Shut a printer's 230 V wires off from its low-voltage ones. Origin on the printer's axis, x right, y rearward, z from the floor plate, mm.
- Wires run along x = -138 from y = -175 to 100. The deck is at z = 82.
- Inlet boot: neck 12 across, x = -113, z = 41, entering from the front at y = -181.
- Relay: face x = -100, wires at y = -138 and -112, z = 16.
- Bed socket: face x = -95, poles at y = -10 to 3, z = 8.
- Logic supply, terminals at x = -97, z = 19.5: mains y = -50 to -35, low voltage -65 and -58.
- Power supply, x = -96, same height: mains y = 75.5 to 94.5, low voltage 37.5 to 66.
- The supplies' cases reach x = -100 (logic) and -99.5 (power). Their terminals are covered from above.
- Low-voltage leads must rise freely outside.
- M3 threads in the floor: (-113, -92), (-113, 27).
- A fault must not set it alight. 20 a year.

The difficulty is two supplies with mains and low voltage on the same terminal strip. The cover is a long box, 45.5 mm wide, 50.5 at its hood, and 51 high, whose right wall steps back 15.5 mm in two bays. Each bay ends midway between the earth and minus terminals, so the low-voltage leads rise outside a 2 mm wall.

Both fixing screws stand in the bays' corners. Their holes lie wholly on the outer side, so no screw passes through the mains space.

Notches in the right wall let the wires through: 21 mm high at the relay, 12 at the bed socket, 23 at each supply. A 13 mm slot in the front end drops over the boot's neck, so the cover goes on after wiring.

At the bed socket the wall stops 5.5 mm short of the socket's face, and three mains wires cross that gap, where without a hood a low-voltage lead could lie on them. The hood over this notch reaches 5 mm out, with 2 mm cheeks down to the floor, and the 0.5 mm left is too narrow for a lead. Its top slopes down at 45 degrees, its underside from z = 17 at the wall to 12 at the lip, so that it clears the wires and it too prints without support.

It is printed in flame-retardant ABS, roof down. The notches then open upward and nothing needs support. Twenty a year would not repay a mould.

The model, in FreeCAD:

```python
"""Mains cover. Shuts the 230 V wires off from the rest of the base; the supplies' terminals lie just outside it, the low-voltage ones facing its bays. Stands on z = 0."""

import FreeCAD as App
import Part
from FreeCAD import Vector

M3 = 3.4
SUPPLY = (-20, 66)
SUPPLY_PITCH = 9.5
LOGIC = (-61, -50)
LOGIC_PITCH = 7.6
RELAY = (-70, -125)
BED_SOCKET = (-90, -3.5)
MAINS_X, MAINS_Y, MAINS_H, MAINS_WALL, MAINS_BAY = (-146, -100.5), (-181, 104), 51, 2, -116  # cover of the 230 V wiring, and the back of its two bays
MAINS_BAYS = ((-95, LOGIC[1] - (LOGIC_PITCH + MAINS_WALL) / 2), (24, SUPPLY[1] + (SUPPLY_PITCH - MAINS_WALL) / 2))  # each ends between a supply's earth and minus terminals
MAINS_SCREWS = [(MAINS_BAY + 3, y + 3) for y, _ in MAINS_BAYS]
INLET_X = -113


def block(x, y, z):
    """A box between limits."""
    return Part.makeBox(x[1] - x[0], y[1] - y[0], z[1] - z[0], Vector(x[0], y[0], z[0]))


def hood(points, half):
    """A profile in x and z, extruded both ways from the middle of the hood."""
    middle = BED_SOCKET[1]
    corners = [Vector(x, middle - half, z) for x, z in points]
    return Part.Face(Part.makePolygon(corners + corners[:1])).extrude(Vector(0, 2 * half, 0))


(back, front), (near, far) = MAINS_X, MAINS_Y
notches = [(RELAY[1] - 17, RELAY[1] + 17, 21), (BED_SOCKET[1] - 9, BED_SOCKET[1] + 9, 12),  # from, to and height: to the relay, the bed's socket and both supplies
           *((end + MAINS_WALL, end + MAINS_WALL + 3 * pitch, 23) for (_, end), pitch in zip(MAINS_BAYS, (LOGIC_PITCH, SUPPLY_PITCH)))]

cover = block(MAINS_X, MAINS_Y, (0, MAINS_H))
cavity = block((back + MAINS_WALL, front - MAINS_WALL), (near + MAINS_WALL, far - MAINS_WALL), (0, MAINS_H - MAINS_WALL))
for start, end in MAINS_BAYS:
    cover = cover.cut(block((MAINS_BAY, front), (start, end), (0, MAINS_H)))
    cavity = cavity.cut(block((MAINS_BAY - MAINS_WALL, front), (start - MAINS_WALL, end + MAINS_WALL), (0, MAINS_H)))
cover = cover.cut(cavity)

# hood over the wires to the bed's socket; it slopes to print without support
cover = cover.fuse(hood([(front, 0), (front + 5, 0), (front + 5, 15), (front, 20)], 9 + MAINS_WALL))
cover = cover.cut(hood([(front, 0), (front + 5, 0), (front + 5, 12), (front, 17)], 9))

for x, y in MAINS_SCREWS:
    cover = cover.fuse(Part.makeCylinder(9 / 2, MAINS_H, Vector(x, y, 0))).removeSplitter()
    cover = cover.cut(Part.makeCylinder(M3 / 2, MAINS_H, Vector(x, y, 0)))
for start, end, high in notches:
    cover = cover.cut(block((front - MAINS_WALL, front), (start, end), (0, high)))
cover = cover.cut(block((INLET_X - 6.5, INLET_X + 6.5), (near, near + MAINS_WALL), (0, MAINS_H - MAINS_WALL)))  # for the neck of the inlet's boot

result = cover.removeSplitter()
Part.show(result)
```
